- Sets and keeps the load that pulls a PTFE stopcock plug into its glass barrel. Fingers only, no tool.
- Plug's tail: M10 × 1.5 external thread with one flat 4 mm from the axis. It reaches 11.1 mm past this part's pressing face, which is the datum.
- In front of that face lies an O-ring, 10 mm bore and 3.5 mm cord, to be squeezed 0.6 mm. It pushes back with about 48 N.
- Tightening torque: about 160 N mm.
- Users ease it a quarter turn when the stopcock runs hot, and take it off for every wash.
- Solvent splashes; 0 to 100 °C.
- 2,000 needed a year.

Everything here follows from fingers and an O-ring. The pressing face is 17 mm across, as wide as the O-ring, so the ring is backed all round where it bears. On that diameter 160 N mm takes 160/17 = 9.4 N from each of two fingers, and 18 shallow flutes keep wet gloves from slipping.

With the thread's 1.5 mm pitch, the 0.6 mm squeeze is 0.4 of a turn, which is easy to feel and to set again.

The nut is 12 mm long, so it uses all 11.1 mm of tail and reaches just past its end. The load is small for that much thread, even with the flat cut away. A 0.5 mm lead-in helps it start.

PP stands the solvents and is injection moulded, with the thread on a core that unscrews. The outside has 1° of draft toward the rear and the flutes have 2°, and the wall stays between about 2.5 and 3.5 mm.

The model, in CadQuery:

```python
"""Nut."""

from math import radians, tan
import cadquery as cq

DRAFT = 1  # of the mouldings, at least
TAIL_D = 10
NUT_D, NUT_H, NUT_FLUTES, FLUTE_D = 17, 12, 18, 1.6
SLOPE = tan(radians(DRAFT))

TAIL_R = TAIL_D / 2

r = NUT_D / 2
nut = (
    cq.Workplane("YZ")
    .polyline([(TAIL_R + 0.5, 0), (r, 0), (r - NUT_H * SLOPE, NUT_H), (TAIL_R, NUT_H), (TAIL_R, 0.5)])
    .close()
    .revolve(360, (0, 0), (0, 1))
    .faces(">Z")
    .edges(cq.selectors.RadiusNthSelector(-1))
    .fillet(1)
)

flute = cq.Solid.makeCone(FLUTE_D / 2, FLUTE_D / 2 + 2 * NUT_H * SLOPE, NUT_H)
flutes = (
    cq.Workplane("XY")
    .polarArray(r + FLUTE_D / 8, 0, 360, NUT_FLUTES)
    .eachpoint(lambda loc: flute.moved(loc))
)

result = nut.cut(flutes)
```
